Turning a casting reel's crank must reset its clutch. A ratchet on the crank shaft does this by pushing a pawl carried on the clutch cam. Datum: spool axis; x forward, y up, seen from the crank's side; z toward the crank; mm.

- Cam at rest: 3.9 pin at (−12.95, −12.50), 4.4 stop lug at (−17.39, −5.19). The cam turns 28° anticlockwise about the datum to free the spool.
- Ratchet: axis (16.41, −15.30), six teeth, radius 12, roots 9.6, z 23.7 to 25.2, turning clockwise.
- The pawl must be well clear of it at rest and in its path at 28°.
- A fixed guide, 3 wide, stands from (1.6, −18.4) to (2.3, −16.5).
- A light spring of 0.5 wire holds the pawl on the lug.
- Room: z 23.85 to 25.36.
- Force along the pawl: 80 N if the thumb resists.
- 200,000 a year, greased.

The room is 1.5 mm deep, so the pawl is a flat blank, 1.21 mm thick, that lies wholly within the ratchet's thickness. It is pierced and blanked from spring-hard 301 stainless, because a tooth strikes its nose at each reset.

A 4.1 mm hole in a 6.8 mm eye turns on the cam's pin. The nose is 18.8 mm from it. With the cam at 28° the nose reaches to 10.0 mm from the ratchet's axis, a 2 mm overlap with the teeth; at rest it is far outside them. A tail, which ends 10.1 mm behind the pin, meets the stop lug at 8.5 mm and sets the pawl's angle.

The body lies to one side of the line from pin to nose, and the nose is hooked, so that it clears the tooth before. That offset of 2.4 mm bends the 2.4 mm wide knuckle: 80 N gives about 190 MPa with the direct load, well within hard strip.

The part in CadQuery (millimetres):

```python
"""Kick pawl.

The origin is on the pin's axis, at the pawl's underside (the brief's z 23.85). X runs toward the nose,
52 degrees below forward with the cam at rest; Z runs toward the crank.
"""

from math import acos, atan2, cos, degrees, dist, radians, sin
import cadquery as cq


def polar(radius, angle, about=(0, 0)):
    return about[0] + radius * cos(radians(angle)), about[1] + radius * sin(radians(angle))


KICK_T = 1.21
KICK_PIN_D = 4
KICK_EYE_D = 6.8
KICK_L, KICK_TAIL, KICK_EDGE = 18.8, 8.5, -1.2  # middle of the nose's rounding, tail's contact with the lug, and inner edge, from the pivot


def wrap(circles):
    """The outline of a band round circles, given anticlockwise as (centre, radius)."""
    pairs = list(zip(circles, circles[1:] + circles[:1]))
    ways = [degrees(atan2(b[1] - a[1], b[0] - a[0]) - acos((r - s) / dist(a, b))) for (a, r), (b, s) in pairs]
    centre, radius = circles[0]
    band = cq.Workplane("XY").moveTo(*polar(radius, ways[-1], centre))
    for ((a, r), (b, s)), before, way in zip(pairs, ways[-1:] + ways, ways):
        middle = before + (way - before) % 360 / 2
        band = band.threePointArc(polar(r, middle, a), polar(r, way, a)).lineTo(*polar(s, way, b))
    return band.close()


knuckle, belly, tail = (((x, KICK_EDGE - r), r) for x, r in ((KICK_L - 3.4, 1.2), (0, 1.8), (-KICK_TAIL - 0.5, 1.1)))
arm = wrap([tail, belly, (knuckle[0], knuckle[1] + 0.01)]).extrude(KICK_T)
nose = wrap([knuckle, ((KICK_L - 0.9, -2.4), 0.6), ((KICK_L, 0), 0.6)]).extrude(KICK_T)  # hooked to clear the tooth before
eye = cq.Workplane("XY").circle(KICK_EYE_D / 2).extrude(KICK_T)
pin = cq.Workplane("XY").circle(KICK_PIN_D / 2 + 0.05).extrude(KICK_T)

result = arm.union(nose).union(eye).cut(pin)
```
